A steel air piston must signal its position to a switch outside its aluminium cylinder. This part holds the magnet in the piston.

- Magnet: 4 mm in diameter, 6 long, poles along the stroke.
- Piston slot: 16 mm along the stroke, with a flat floor 5 mm from the piston's axis, open on both sides.
- Cylinder bore: 24 mm. The part must never touch it.
- The switch sits 14.5 mm from the piston's axis. The magnet should be as near to it as the bore allows, with steel kept away from its poles.
- Load: its own weight at about 44 mm/s, in air with some oil, 5 to 60 °C.
- Quantity: 600 a year, with no money for a mould.

Steel close round the magnet would short its field, so the holder must be non-magnetic. Printed PA12 does this without tooling, and glue holds both carrier and magnet.

The block is 15.5 mm long, which leaves 0.25 mm at each end for glue. Its back is flat, and its outer face follows an 11.5 mm radius, 0.5 mm inside the bore. An open trough, 4.2 wide and 6.4 long, takes the magnet from outside.

The magnet's centre lies 9.2 mm from the piston's axis. Its outer edge is then at 11.2 mm, just below the carrier's surface, and its centre is 5.3 mm from the switch. Each pole face is 5 mm from the steel at the slot's end. The nearest steel is the slot's floor, 2.2 mm under the magnet, and 2.1 mm of plastic lies under the trough.

CAD program (build123d, mm):

```python
"""Magnet carrier. Drawn about the piston's axis, which is X; the switch is toward -Y."""

from build123d import *

CARRIER_Y = -5
CARRIER_L, CARRIER_D, CARRIER_H = 15.5, 23, 16
MAGNET_Y = -9.2
TROUGH = (4.2, 6.4)

with BuildPart() as carrier:
    with BuildSketch(Plane.YZ):
        Circle(CARRIER_D / 2)
        with Locations((CARRIER_Y, 0)):
            Rectangle(CARRIER_D, CARRIER_H, align=(Align.MAX, Align.CENTER), mode=Mode.INTERSECT)
    extrude(amount=CARRIER_L / 2, both=True)
    with BuildSketch(Plane.YZ):
        SlotCenterPoint((-CARRIER_D / 2, 0), (MAGNET_Y, 0), TROUGH[0])
    extrude(amount=TROUGH[1] / 2, both=True, mode=Mode.SUBTRACT)

result = carrier.part
```
